This is one side of an upright fork that carries a lifting arm. Datum: the middle of its foot, on the outer face. The fork's centre plane lies 140 mm inward.

On the upright centreline:
- 243 mm up: a round bearing cap, 44 mm, with four M8 on a 46 mm square
- 329 mm: a 22 mm spigot, adjustable 4 mm forward and back
- 382 mm: an M10 clamp bolt
- 461 mm: a 25 mm pivot pin, up to 14 kN

At the rear, a cabinet hangs on two M8, 28 mm inward, at 178 and 448 mm. At the front, a stop block 25.4 mm wide and 70 mm tall sits flush with the outer face, centred 247 mm up. A cylinder with a 140 mm wide head swings out through the front above 180 mm. So do the arm's lower link and its stop lever, above 230 mm; their outer sides pass 27.3 and 26.5 mm inward. The foot stands on a flat floor plate and must not hold wash water. Thirty a year.

A flat plate would be too limp sideways, so I fold a channel from 4.76 mm stainless 304. It is 150 mm wide and 505 mm tall, laser-cut first so that most holes come with the outline. At the pin, 14 kN on 25 × 4.76 mm is 118 MPa of bearing pressure, which the sheet takes; that hole is reamed.

The two flanges differ. The rear one is 45 mm deep, enough for the cabinet's screws. The front one is 74 mm deep at the foot, where the bending is greatest. Higher up, that depth would foul the cylinder's head, whose side passes 70 mm from the outer face. So it sweeps back to 25.4 mm, which also matches the stop block's width. It must be no deeper there: the stop lever passes its edge with 1.1 mm to spare, and the lower link with 1.9 mm.

The spigot gets a slot 23 mm wide with 8 mm between its end centres, for the adjustment. An 80 × 26 mm window at the foot lets water out. Seven 6 mm holes are spare.

CAD program (CadQuery, mm):

```python
"""Near cheek."""

import cadquery as cq

T1 = 1.52
T3 = 3.04
T5 = 4.76
T6 = 6.35
LEAF_T = 1.21
BEND_R = {LEAF_T: 1.6, T1: 1.6, T3: 4, T5: 6}  # inside radius for each sheet that is folded
CLEAR = {4: 4.5, 5: 5.5, 6: 6.6, 8: 9, 10: 11, 12: 13.5, 20: 22}
PIN_BORE = 25
FLANGE_TOP = 1887
HUB_H = 151.65
GUIDE_REACH = 36.2
DISC_TOP = FLANGE_TOP + HUB_H + T6
FLOOR_TOP = DISC_TOP + GUIDE_REACH
FORK_X, FORK_Y, FORK_TOP = 75, 140, 2586
CHEEK_LIP, CHEEK_FLARE, CHEEK_REAR = 114.6, 66, 95  # inner edges of the folded flanges
FLARE_TOP, FLARE_FOOT = 2290, 2122
WINDOW_W, WINDOW_H, FOOT_HOLE_X, FOOT_HOLE_Z = 80, 26, 50, 2130  # the fork drains through a window in the foot of each cheek
PIVOT_Z, PIVOT_GAP = 2542, 132
LOWER_Z = PIVOT_Z - PIVOT_GAP
TRUNNION_X, TRUNNION_Z = 0, 2324
LEVEL_CLAMP = 79
LEVEL_SHIFT = 4
STUB_SPIGOT_D = 22
CAP_D = 44
CAP_SCREWS = 46
CABINET_Z = 2394
CABINET_SCREWS = [(x, y) for x in (-112, 112) for y in (-135, 135)]


def square_of(span, x=0, y=0):
    return [(x + i * span / 2, y + j * span / 2) for i in (-1, 1) for j in (-1, 1)]


height, r = FORK_TOP - FLOOR_TOP, BEND_R[T5]
flare = FORK_Y - CHEEK_FLARE
rear = FORK_Y - CHEEK_REAR
lip = FORK_Y - CHEEK_LIP
bend = r + T5

channel = (
    cq.Workplane("XZ")
    .moveTo(-FORK_X, rear)
    .lineTo(-FORK_X, bend)
    .tangentArcPoint((-FORK_X + bend, 0), relative=False)
    .lineTo(FORK_X - bend, 0)
    .tangentArcPoint((FORK_X, bend), relative=False)
    .lineTo(FORK_X, flare)
    .lineTo(FORK_X - T5, flare)
    .lineTo(FORK_X - T5, bend)
    .tangentArcPoint((FORK_X - bend, T5), relative=False)
    .lineTo(-FORK_X + bend, T5)
    .tangentArcPoint((-FORK_X + T5, bend), relative=False)
    .lineTo(-FORK_X + T5, rear)
    .close()
    .extrude(-height)
)

# the front flange sweeps in toward the floor
sweep_in = (
    cq.Workplane("YZ")
    .moveTo(height, lip)
    .lineTo(FLARE_TOP - FLOOR_TOP, lip)
    .tangentArcPoint((FLARE_FOOT - FLOOR_TOP, flare), relative=False)
    .lineTo(height, flare)
    .close()
    .extrude(FORK_X)
)
window = cq.Workplane("XY").box(WINDOW_W, 2 * WINDOW_H, 2 * T5).edges("|Z").fillet(4)
channel = channel.cut(sweep_in).cut(window)

cut = [(x, PIVOT_Z + z - FLOOR_TOP) for x, z in ((44, 32), (-44, 32), (44, -14), (-44, -22), (44, -68))]
foot = [(x, FOOT_HOLE_Z - FLOOR_TOP) for x in (-FOOT_HOLE_X, FOOT_HOLE_X)]
channel = (
    channel.copyWorkplane(cq.Workplane("XY"))
    .pushPoints(cut + foot).circle(3).cutBlind(T5)  # spare holes
    .pushPoints([(TRUNNION_X, TRUNNION_Z - FLOOR_TOP)]).circle(CAP_D / 2 + 0.15).cutBlind(T5)
    .pushPoints([(0, LOWER_Z - FLOOR_TOP)])
    .slot2D(2 * LEVEL_SHIFT + STUB_SPIGOT_D + 1, STUB_SPIGOT_D + 1).cutBlind(T5)
    .pushPoints([(0, PIVOT_Z - FLOOR_TOP)]).circle(PIN_BORE / 2).cutBlind(T5)
    .pushPoints([(0, PIVOT_Z - LEVEL_CLAMP - FLOOR_TOP)]).circle(CLEAR[10] / 2).cutBlind(T5)
    .pushPoints(square_of(CAP_SCREWS, TRUNNION_X, TRUNNION_Z - FLOOR_TOP)).circle(CLEAR[8] / 2).cutBlind(T5)
)

cabinet_holes = (
    cq.Workplane("YZ", origin=(-FORK_X, 0, 0))
    .pushPoints([(CABINET_Z + y - FLOOR_TOP, FORK_Y - x) for x, y in CABINET_SCREWS if x > 0])
    .circle(CLEAR[8] / 2)
    .extrude(T5)
)

result = channel.cut(cabinet_holes)
```
